Close the left flank of a four-wheeled pool cleaner between its wheels, as a visible outer piece that takes knocks but no running load (20,000 a year). With the origin on the floor midway between the axles, x outward, y aft and z up, the tyres are 81 mm in radius about y=±159, z=81 and span x=154 to 189; the frame offers 2.9 mm screw bosses with faces at x=148.5, at (y,z) = (±84,84) and (±96,46), and foam fills x up to 153 for y within ±72 and z from 18 to 75, and x up to 150 for y from 73 to 189 and z from 124.5 to 154.5. The shell's lower edge runs through (−90,129), (−70,127), (−50,128), (−20,130), (20,135), (50,141), (70,145) and (98,152) down to (112,136); a sensor pod, 29.6 × 15.6 at its pane, looks out at (28.5,86), with two 2.9 mm screws 44 apart entering from inside at x=147, and nothing may stand out past x=192.

ABS takes knocks and paint well, and a 2.5 mm moulded skin is enough for a cover without running load.

The middle stays shallow over the foam. Both ends swell out beside the tyres and turn inward as arch liners. These start at 82.5 mm radius, 1.5 off the moulded tyre, and open outward by 3° so that they draw from the mould. An inner lip that began at x=148.5 all the way round would run 1.5 mm into the upper foam. From z=123 up, the rear liner therefore begins at x=151.5, 1.5 clear of the foam.

Screws on the outside would show. Four tabs instead reach behind the tyres, from x=148.5 to 151. The screw heads end just short of the tyre's inner face at 154, and the wheels hide them.

The upper edge follows the shell's with a 0.4 mm seam. The sensor's window has a 1 mm bevel, and two bosses behind it take the pod's screws from inside.

The part in build123d (millimetres):

```python
"""Left side panel."""

import math
from functools import cache
from build123d import *

X, Y, Z = Vector(1, 0, 0), Vector(0, 1, 0), Vector(0, 0, 1)
SIDES = (1, -1)
CUT = Mode.SUBTRACT
WALL = 2.5
DRAFT = 0.7
SEAM = 0.4
THIN_FILLET = 0.9
PILOT_29, CLEAR_29, BOSS_29 = 2.3, 3.2, 6.2  # thread-forming screws ST2.9


def lean(height, angle=DRAFT):
    return height * math.tan(math.radians(angle))


def rect(u, v, width, height):
    return [(u + a * width / 2, v + b * height / 2) for a, b in ((-1, -1), (1, -1), (1, 1), (-1, 1))]


AXLE_Y, TYRE_R = 159, 81
FRONT, REAR = (-AXLE_Y, TYRE_R), (AXLE_Y, TYRE_R)
ARCH_R = 83.5
TAB_SCREWS, TAB_IN = [(-84, 84), (-96, 46), (84, 84), (96, 46)], 148.5  # y, z of the side panel's tabs
SEAM_LINE = [(-90, 129), (-70, 127), (-50, 128), (-20, 130), (20, 135), (50, 141), (70, 145), (98, 152), (112, 136)]  # y, z: shell on side panel
FLANK_BOTTOM = 18
LINER_R, LINER_DRAFT = 82.5, 3  # a side panel's wheel arches, at their inner edge
FOAM_OUT, FOAM_GAP = 150, 1.5  # how far out the upper foam reaches, and the rear liner's distance from it
BEVEL = 1
SIDE_WINDOW_Y, SIDE_WINDOW_Z, SIDE_WINDOW, SIDE_POD_SEAT, SIDE_POD_PITCH = 28.5, 86, (30, 16, 2), 147, 44
BODY_NET = [
    [(0, -235, 60), (50, -235, 60), (100, -234, 60), (138, -234, 60), (168, -234, 60), (188, -232, 60), (192, -215, 60), (193, -200, 60)],
    [(0, -233, 96), (50, -233, 96), (100, -232, 96), (138, -232, 97), (168, -231, 98), (187, -229, 98), (191, -213, 92), (193, -194, 60)],
    [(0, -229, 120), (50, -229, 120), (100, -227, 119), (138, -228, 122), (168, -229, 126), (186, -225, 126), (190, -208, 114), (193, -186, 60)],
    [(0, -219, 134), (50, -219, 134), (100, -216, 132), (138, -216, 139), (167, -221, 153), (186, -216, 149), (189, -200, 132), (193, -178, 60)],
    [(0, -196, 137), (50, -196, 137), (100, -194, 135), (138, -192, 150), (165, -194, 172), (186, -192, 165), (189, -183, 147), (193, -169, 60)],
    [(0, -165, 141), (50, -165, 141), (100, -163, 139), (138, -160, 154), (165, -159, 176), (186, -159, 171), (189, -159, 153), (193, -159, 60)],
    [(0, -130, 143), (50, -130, 143), (100, -128, 141), (138, -126, 150), (165, -124, 169), (186, -125, 165), (189, -128, 147), (193, -135, 60)],
    [(0, -95, 143), (50, -95, 143), (100, -95, 140), (136, -95, 140), (162, -94, 149), (186, -95, 146), (189, -97, 128), (193, -105, 60)],
    [(0, -68, 142), (50, -68, 142), (100, -68, 140), (130, -68, 139), (150, -68, 138), (163, -68, 137), (165, -70, 118), (168, -72, 60)],
    [(0, -30, 144), (50, -30, 144), (100, -30, 142), (130, -30, 141), (148, -30, 141), (160, -30, 141), (161, -30, 122), (164, -30, 60)],
    [(0, 20, 151), (50, 20, 151), (100, 20, 149), (130, 20, 148), (152, 20, 148), (164, 20, 148), (165, 20, 130), (168, 20, 60)],
    [(0, 70, 159), (50, 70, 159), (100, 70, 158), (135, 70, 158), (163, 70, 159), (178, 70, 159), (179, 70, 140), (183, 70, 60)],
    [(0, 115, 166), (50, 115, 166), (100, 115, 166), (138, 115, 168), (168, 115, 171), (187, 115, 171), (189, 115, 152), (193, 115, 60)],
    [(0, 160, 174), (50, 160, 175), (95, 160, 178), (138, 160, 177), (168, 160, 178), (187, 160, 178), (189, 158, 159), (193, 150, 60)],
    [(0, 200, 170), (50, 195, 176), (92, 190, 191), (138, 192, 183), (168, 193, 181), (187, 193, 180), (189, 186, 158), (193, 172, 60)],
    [(0, 229, 152), (50, 221, 160), (92, 205, 188), (138, 208, 182), (168, 210, 180), (188, 211, 179), (190, 202, 156), (193, 184, 60)],
    [(0, 238, 143), (50, 230, 144), (92, 214, 160), (138, 216, 156), (168, 218, 152), (189, 218, 151), (191, 209, 140), (193, 196, 60)],
    [(0, 243, 60), (50, 243, 60), (92, 243, 60), (138, 238, 60), (168, 233, 60), (190, 228, 60), (192, 218, 60), (193, 208, 60)],
]
DOME_NET = [
    [(0, -176, 115), (50, -176, 115), (102, -168, 115), (120, -130, 115), (128, -102, 115), (131, -88, 115)],
    [(0, -138, 141), (46, -138, 141), (94, -132, 141), (113, -102, 137), (124, -82, 129), (131, -76, 115)],
    [(0, -114, 152), (42, -113, 152), (85, -101, 153), (105, -78, 150), (123, -64, 137), (131, -63, 115)],
    [(0, -120, 164), (41, -119, 165), (82, -101, 168), (100, -68, 164), (121, -52, 143), (131, -51, 115)],
    [(0, -131, 174), (41, -129, 175), (83, -109, 180), (99, -62, 176), (121, -41, 149), (131, -39, 115)],
    [(0, -123, 189), (39, -121, 189), (79, -99, 193), (97, -53, 187), (120, -29, 155), (131, -26, 115)],
    [(0, -96, 216), (36, -94, 216), (75, -76, 213), (95, -38, 198), (119, -15, 161), (131, -12, 115)],
    [(0, -54, 240), (34, -53, 239), (72, -42, 233), (93, -15, 208), (118, 2, 166), (130, 6, 115)],
    [(0, 0, 250), (33, 0, 250), (69, 4, 245), (90, 16, 213), (114, 26, 169), (128, 30, 115)],
    [(0, 60, 250), (32, 60, 250), (67, 60, 247), (85, 60, 214), (107, 60, 171), (122, 60, 115)],
    [(0, 115, 235), (30, 115, 234), (62, 113, 232), (76, 111, 205), (93, 109, 171), (110, 107, 115)],
    [(0, 168, 205), (24, 168, 204), (48, 166, 202), (60, 163, 188), (72, 160, 167), (88, 155, 115)],
    [(0, 210, 172), (16, 210, 172), (32, 208, 171), (42, 204, 164), (52, 200, 152), (65, 192, 115)],
    [(0, 229, 152), (10, 229, 152), (21, 228, 151), (30, 224, 147), (38, 219, 139), (47, 213, 115)],
    [(0, 238, 115), (9, 238, 115), (18, 237, 115), (26, 234, 115), (33, 229, 115), (38, 224, 115)],
]
FLANK_NET = [  # the +x side panel, each row from the bottom up; close pairs of points draw the creases over the sill and under the shoulder
    [(140, -150, 2), (140, -135, 20), (140, -122, 41), (140, -116, 56), (140, -112, 81), (140, -116, 101), (140, -121, 113), (140, -130, 130), (140, -145, 155), (140, -150, 175)],
    [(140, -125, 2), (182, -124, 16), (185, -106, 38), (186, -98, 54), (187, -90, 81), (188, -94, 104), (188, -100, 117), (188, -112, 132), (188, -122, 160), (140, -125, 175)],
    [(140, -102, 2), (178, -100, 12), (183, -84, 33), (184, -77, 50), (186, -69, 81), (187, -74, 104), (186, -80, 117), (183, -94, 130), (182, -97, 158), (140, -98, 175)],
    [(140, -86, 2), (166, -84, 11), (163, -70, 32), (163, -67, 39), (163, -60, 81), (164, -62, 106), (164, -65, 117), (165, -69, 126), (164, -69, 156), (140, -70, 175)],
    [(140, -45, 2), (166, -44, 11), (156.5, -38, 30), (156.5, -37, 34), (157, -32, 81), (159, -30, 117), (159, -30, 121), (161, -30, 127), (161, -30, 156), (140, -30, 175)],
    [(140, 25, 2), (164, 24, 11), (156.5, 23, 24), (156.5, 23, 28), (157, 20, 81), (157, 20, 106), (157, 20, 109), (166, 20, 130), (165, 20, 158), (140, 20, 175)],
    [(140, 84, 2), (163, 82, 11), (158, 74, 20), (158, 70, 27), (158, 55, 76), (158, 56, 94), (158, 57, 98), (180, 69, 139), (179, 70, 164), (140, 70, 180)],
    [(140, 102, 2), (176, 100, 12), (181, 86, 30), (184, 77, 47), (186, 69, 78), (187, 72, 98), (187, 80, 116), (186, 98, 143), (185, 104, 168), (140, 104, 185)],
    [(140, 125, 2), (182, 124, 16), (185, 106, 38), (186, 98, 54), (187, 90, 81), (188, 95, 103), (188, 104, 122), (188, 122, 146), (188, 130, 170), (140, 130, 188)],
    [(140, 150, 2), (140, 135, 20), (140, 122, 41), (140, 116, 56), (140, 112, 81), (140, 116, 101), (140, 122, 115), (140, 135, 135), (140, 148, 165), (140, 152, 188)],
]
TAIL_NET = [  # each row from the middle outward, rows from the top down
    [(0, 170, 192), (25, 170, 192), (55, 170, 192), (95, 170, 192), (130, 170, 192), (160, 170, 192), (170, 170, 190)],
    [(0, 220, 182), (25, 217, 182), (55, 206, 182), (95, 202, 182), (130, 204, 182), (160, 205, 182), (172, 170, 178)],
    [(0, 234, 142), (25, 232, 142), (55, 220, 142), (95, 215, 142), (130, 215, 142), (160, 214, 142), (172, 170, 142)],
    [(0, 238, 112), (25, 238, 112), (55, 232, 112), (95, 229, 112), (130, 228, 112), (160, 225, 112), (172, 170, 112)],
    [(0, 238, 92), (25, 238, 92), (55, 237, 92), (95, 236, 92), (130, 235, 92), (160, 232, 92), (172, 170, 92)],
    [(0, 235, 58), (25, 235, 58), (55, 235, 58), (95, 234, 58), (130, 233, 58), (160, 231, 58), (172, 170, 58)],
    [(0, 219, 26), (25, 219, 26), (55, 219, 26), (95, 219, 26), (130, 219, 26), (160, 218, 26), (172, 170, 30)],
    [(0, 170, 12), (25, 170, 12), (55, 170, 12), (95, 170, 12), (130, 170, 12), (160, 170, 12), (170, 170, 14)],
]
NETS = {"body": (BODY_NET, Z, True), "dome": (DOME_NET, Z, True), "flank": (FLANK_NET, X, False), "tail": (TAIL_NET, Y, True)}


def spot(axis, level, u, v):
    """The point at `level` along X, Y or Z, and at u, v along the two other axes."""
    return Vector(level, u, v) if axis == X else Vector(u, level, v) if axis == Y else Vector(u, v, level)


def sketch(points, radius=0):
    """A polygon with rounded corners."""
    twice_area = sum(a[0] * b[1] - b[0] * a[1] for a, b in zip(points, [*points[1:], points[0]]))
    with BuildSketch() as outline:
        Polygon(*(points if twice_area > 0 else points[::-1]), align=None)
        if radius:
            fillet(outline.vertices(), radius)
    return outline.sketch.face()


def prism(points, axis, start, end, radius=0, draft=DRAFT):
    """An outline drawn along an axis from start to end; it narrows by the draft on its way."""
    plane = Plane(axis * start, z_dir=axis if end > start else -axis)
    face = sketch([tuple(plane.to_local_coords(spot(axis, start, *p)))[:2] for p in points], radius)
    way = Z * abs(end - start)
    return (Solid.extrude_taper(face, way, draft) if draft else Solid.extrude(face, way)).moved(plane.location)


def slab(points, axis, start, end, radius=0, draft=DRAFT, mode=Mode.ADD):
    add(prism(points, axis, start, end, radius, draft), mode=mode)


def cone(at, way, d, length, draft=DRAFT):
    plane = Plane(at, z_dir=way)
    return Solid.make_cone(d / 2, d / 2 - lean(length, draft), length, plane) if draft else Solid.make_cylinder(d / 2, length, plane)


def posts(places, axis, start, end, d, draft=DRAFT, mode=Mode.ADD):
    """Round posts along an axis, d across at their start."""
    add([cone(spot(axis, start, *p), axis if end > start else -axis, d, abs(end - start), draft) for p in places], mode=mode)


def finer(points):
    """Halves the steps of a cubic B-spline's control polygon."""
    out = [points[0]]
    for before, point, after in zip(points, points[1:], points[2:]):
        out += [(before + point) / 2, (before + point * 6 + after) / 8]
    return out + [(points[-2] + points[-1]) / 2, points[-1]]


@cache
def hull(name, wall=0.0):
    """The solid under a sculpted surface, closed by a flat back. With a wall, the room inside it."""
    net, up, symmetric = NETS[name]
    rows = [[Vector(-x, y, z) for x, y, z in row[:0:-1]] * symmetric + [Vector(*p) for p in row] for row in net]
    for _ in range(4):
        rows = list(zip(*(finer(row) for row in rows)))
    last, end, back = len(rows) - 1, len(rows[0]) - 1, rows[0][0].dot(up) - wall

    def normal(i, j):
        return (rows[i][min(j + 1, end)] - rows[i][max(j - 1, 0)]).cross(rows[min(i + 1, last)][j] - rows[max(i - 1, 0)][j]).normalized()

    inward = -wall if normal(last // 2, end // 2).dot(up) > 0 else wall

    def point(i, j):
        p = rows[i][j] + normal(i, j) * inward
        return p + up * (back - p.dot(up)) if i in (0, last) or j in (0, end) else p

    face = Face.make_surface_from_array_of_points([[point(i, j) for j in range(end + 1)] for i in range(last + 1)], tol=0.03, min_deg=3, max_deg=3)
    return Solid(Shell([face, Face(face.outer_wire())]))


def hollowed(outside, room, *openings):
    with BuildPart() as piece:
        add(outside)
        add(room, mode=CUT)
        if openings:
            add(list(openings), mode=CUT)
    return piece.part


def openings(body):
    """The edges round the openings in a body's sculpted face."""
    face = body.faces().filter_by(GeomType.BSPLINE).sort_by(SortBy.AREA)[-1]
    return [edge for wire in face.inner_wires() for edge in wire.edges()]


@cache
def flank_outside():
    with BuildPart() as body:
        add(hull("flank"))
        slab(rect(SIDE_WINDOW_Y, SIDE_WINDOW_Z, *SIDE_WINDOW[:2]), X, 154, 170, SIDE_WINDOW[2], -DRAFT, CUT)
        chamfer(openings(body), BEVEL)
        posts([FRONT, REAR], X, TAB_IN + WALL, 200, 2 * LINER_R, -LINER_DRAFT, CUT)
    return body.part


@cache
def flank_room():
    ears = [(SIDE_WINDOW_Y + s * SIDE_POD_PITCH / 2, SIDE_WINDOW_Z) for s in SIDES]
    with BuildPart() as inside_arches:
        posts([FRONT, REAR], X, 135, 200, 2 * ARCH_R - 4, 0)
        for y, z in TAB_SCREWS:
            slab(rect(y - math.copysign(7, y), z, 25, 11), X, TAB_IN, 160, 4, 0, CUT)
        posts(TAB_SCREWS, X, 145, 161, CLEAR_29, 0)
        slab(rect(95, 140.5, 50, 35), X, TAB_IN - 1, FOAM_OUT + FOAM_GAP, draft=0)  # keeps the rear liner's lip off the upper foam
    with BuildPart() as beyond:
        slab(rect(0, 95, 340, 220), X, 135, 200, draft=0)
        slab([(-112, FLANK_BOTTOM), (-112, 120), *((y, z - SEAM) for y, z in SEAM_LINE[:-2]), *((y - SEAM, z - SEAM) for y, z in SEAM_LINE[-2:]), (112, FLANK_BOTTOM)], X, 135, 200, draft=0, mode=CUT)
    with BuildPart() as room:
        add(hull("flank", WALL))
        posts([FRONT, REAR], X, TAB_IN, 200, 2 * LINER_R + 4.2, -LINER_DRAFT, CUT)  # the wheel arches' liners
        fillet([edge for edge in room.faces().filter_by(GeomType.BSPLINE).sort_by(SortBy.AREA)[-1].edges() if edge.bounding_box().max.X > 160], THIN_FILLET)
        posts(ears, X, SIDE_POD_SEAT, 165, BOSS_29, -DRAFT, CUT)
        posts(ears, X, SIDE_POD_SEAT - 1, SIDE_POD_SEAT + 7.7, PILOT_29, 0)
        add(inside_arches.part)
        add(beyond.part)
    return room.part


@cache
def make_left_side_panel():
    return hollowed(flank_outside(), flank_room())


result = make_left_side_panel()
```
